- Fixes a small plastic camera housing to the shaft of its tilt motor, so that the screw's pressure isn't on plastic.
- Shaft: 6.98 mm across, reaching 4.5 mm from the motor's face (the datum). A flat-bottomed notch, 2.4 mm wide, is centred 2.25 mm from that face, its floor 3.1 mm from the axis.
- An M2 x 2.5 set screw, tightened to 0.05 N m, presses on the notch's floor. It is driven from behind the camera, square to the shaft.
- The housing is in two halves that close round this part. They have room for 15 x 15 mm across the shaft and 4.9 mm along it.
- Torque: 6 mN m, 12 at peak. The camera weighs 30 g and may see 10 g in a landing.
- There must be no play: any shows in the picture.
- 40,000 a year.

The set screw pushes with roughly 0.05 / (0.2 x 0.002) = 125 N, and plastic would creep under that until the camera worked loose. A metal collar keeps the force in a closed ring with the shaft.

A slice of 11.1 mm (7/16 inch) square bar, 4.5 mm long, needs no outside machining. The square shape also keys it between the two halves of the housing, so torque doesn't rest on the bond alone. The bore is reamed to 7 mm for a close fit, with a 0.3 mm lead-in on the side where the shaft enters.

The M2 hole goes through the middle of one flat, in line with the notch. The wall is 2.06 mm thick there, about five turns of thread. The screw ends almost flush, so nothing sticks out into the plastic. 6061 aluminium saws, reams and taps cleanly, and a simple jig places both holes.

The part in CadQuery (millimetres):

```python
"""Pitch collar. Bonded between the camera's halves, so that the set screw's load stays in metal."""

import cadquery as cq

JOINT_STUB = 4.5
JOINT_SHAFT = 7
LEAD_IN = 0.3
JOINT_FLAT = (3.1, 2.4, 2.25)  # the notch that a set screw drives and holds the shaft by: floor, width, middle from the shaft's end
SET_SCREW = (2, 2.5)
COLLAR = 11.112  # 7/16 inch square bar, which takes the pitch shaft in the camera


collar = (
    cq.Workplane("XY")
    .rect(COLLAR, COLLAR)
    .circle(JOINT_SHAFT / 2)
    .extrude(JOINT_STUB)
    .faces("<Z")
    .edges("%CIRCLE")
    .chamfer(LEAD_IN)
)
set_screw = (
    cq.Workplane("YZ", origin=(0, 0, JOINT_STUB - JOINT_FLAT[2]))
    .circle(SET_SCREW[0] / 2)
    .extrude(COLLAR)
)

result = collar.cut(set_screw)
```
